A steel shelf in our outdoor air conditioner carries a cold condensate tray. Warm, damp outdoor air touches its underside, and water forming there would drip on to the compressor. Please design the insulation for that underside.

Datum: the shelf's front face and mid-width. The tray covers x -182 to 207, from 1.5 to 61.5 mm back. The shelf's front bend ends 2 mm back. Two drain stubs come through at x -46, 29 and 51 mm back, each with a round seal of 20 mm against the underside. Cable glands begin 66.5 mm back. Pipe slots reach in from the left as far as x -186. A rail on the removable cover passes 4 mm below the shelf, up to 23 mm back.

The part goes on from below, after stubs, seals and glands. It carries nothing but itself, at -40 to 55 °C. Quantity: 2,000 a year.

The job is to keep damp air off the steel under the tray, so the lining copies the tray's footprint: 389 x 60 mm. It sits 3 mm further back than the tray, which puts its front edge on flat steel behind the bend and its rear edge 2 mm short of the glands.

It is self-adhesive closed-cell foam, die-cut. The cover's rail passes 4 mm below the shelf; 3 mm of foam leaves 1 mm, so the cover goes on without rubbing it.

One notch, 24 mm wide and open to the rear, clears both drain seals by 2 mm a side. Separate 24 mm holes would run into each other, as the stubs are only 22 mm apart, and would leave a strip of 1.5 mm behind the second. In front of the notch 12.5 mm of foam remains, so the lining stays in one piece. The notch's corners are rounded to 4 mm.

The model, in OpenSCAD:

```openscad
// Shelf lining, the way up it is fitted. The origin is the middle of its underside,
// 12.5 to the right of the shelf's mid-width and 34.5 behind the shelf's front face.

$fn = 96;

T = 1;  // panels; every inside bend radius is one thickness
SEAM = 0.5;  // between neighbouring edges
FRONT = 3;  // the shelf's front face; tray and drain are measured from the cover's outer face, 3 in front of it
LINING = 3;
TRAY_X = [-182, 207];
TRAY_Y = [FRONT + T + SEAM, 64.5];  // the tray's front and rear edge
DRAIN_AT = [-46, 32];  // in the shelf
DRAIN_SEAL_D = 20;

SHELF_LINING_AT = [(TRAY_X[0] + TRAY_X[1]) / 2, (TRAY_Y[0] + TRAY_Y[1]) / 2 + LINING];

wide = DRAIN_SEAL_D + 4;
deep = TRAY_Y[1] - TRAY_Y[0];
corner = 2;
notch_r = 4;
eps = 0.01;

module rounded_rectangle(size, r) {
    offset(r = r)
        square([size[0] - 2 * r, size[1] - 2 * r], center = true);
}

// What rounding takes off a corner at the origin, with the material at +x, -y.
module corner_waste(r) {
    difference() {
        translate([-eps, -r])
            square([r + eps, r + eps]);
        translate([r, -r])
            circle(r);
    }
}

// Round the drain's seal, and open to the back edge.
module drain_notch() {
    drain = DRAIN_AT - SHELF_LINING_AT;

    translate([drain[0], drain[1] + (deep - wide / 2) / 2])
        rounded_rectangle([wide, deep + wide / 2], notch_r);

    translate([drain[0], deep / 2])
        for (side = [0, 1])
            mirror([side, 0])
                translate([wide / 2, 0])
                    corner_waste(notch_r);
}

// under the cold tray, so that the shelf doesn't sweat on to the compressor
linear_extrude(LINING)
    difference() {
        rounded_rectangle([TRAY_X[1] - TRAY_X[0], deep], corner);
        drain_notch();
    }
```
